- Covers the circlip and washers at the top of a turning shaft, and turns with it.
- Datum: the deck round the shaft.
- Shaft: 16 mm, knurled, ends 20 above the deck; two flats 12 apart over its top 9 mm.
- Washers on the deck: 30 across. The circlip's ears reach 14 from the axis.
- A second shaft, 10 mm, comes down through the middle and drives into a slot in the first one's end.
- Around it: screw heads 23.5 mm from the axis, from 14 to 24 above the deck. A spanner must get on them.
- Carries no load. Hosed down at times.
- Must go on by hand, without tools or screws. 3,000 a year.

With no load to carry, this can be a moulded ABS cap that pushes on.

Inside, a collar 6 mm deep grips the shaft. Its hole follows the 16 mm round and the two flats, 0.1 mm under size at the top, so the knurl bites and the flats turn the cap. The hole widens downwards, which gives draft and an easy start.

The top rests on the shaft's end and has an 11 mm hole for the upper shaft. The skirt is 42 mm across, well outside washers and circlip, and stops 1 mm above the deck so that it never rubs.

From 9 mm up the wall slopes inwards. Beside the screw heads that opens the gap from under 3 mm to nearly 6, room for a thin spanner. Most walls are 1.5 to 1.8 mm and there are no undercuts, so a plain two-part mould will do.

CAD program (CadQuery, mm):

```python
"""Pinion cap."""

import math
import cadquery as cq

GRIP = 0.1
SEAT_DRAFT = 0.55
DRIVE_HIGH = 20
DRIVE = 16
DRIVE_FLATS = 12
HAT = [(21, 1), (20.7, 9), (13.7, 21.5)]
HAT_WALL, HAT_HOLE = 1.8, 11
SEAT_DEEP = 6


def seat_outline(z, grow=0):
    """The round with two flats that takes the pinion, grown by grow all round."""
    r = (DRIVE - GRIP) / 2 + grow
    x = (DRIVE_FLATS - GRIP) / 2 + grow
    y = math.sqrt(r**2 - x**2)
    return (
        cq.Workplane("XY", origin=(0, 0, z))
        .moveTo(x, -y)
        .lineTo(x, y)
        .threePointArc((0, r), (-x, y))
        .lineTo(-x, -y)
        .threePointArc((0, -r), (x, -y))
        .close()
        .val()
    )


top = HAT[-1][1]
post_r = (DRIVE + 3.4) / 2
post_low = DRIVE_HIGH - SEAT_DEEP

# hat and drive post in one profile
profile = [
    *HAT,
    (HAT_HOLE / 2, top),
    (HAT_HOLE / 2, DRIVE_HIGH),
    (0, DRIVE_HIGH),
    (0, post_low),
    (post_r - SEAT_DEEP * math.tan(math.radians(1)), post_low),
    (post_r, DRIVE_HIGH),
    (HAT[2][0] - 1.2, DRIVE_HIGH),
    *[(r - HAT_WALL, z) for r, z in HAT[1::-1]],
]
cap = (
    cq.Workplane("XZ")
    .polyline(profile)
    .close()
    .revolve(360, (0, 0, 0), (0, 1, 0))
    .edges("%CIRCLE")
    .filter(lambda e: abs(e.Center().z - DRIVE_HIGH) < 0.01 and e.radius() > post_r - 0.01)
    .fillet(0.8)
)

# a push fit on the pinion's knurl and flats
seat = cq.Solid.makeLoft(
    [
        seat_outline(DRIVE_HIGH),
        seat_outline(post_low, SEAT_DEEP * math.tan(math.radians(SEAT_DRAFT))),
    ],
    True,
)

result = cap.cut(cq.Workplane(obj=seat))
```
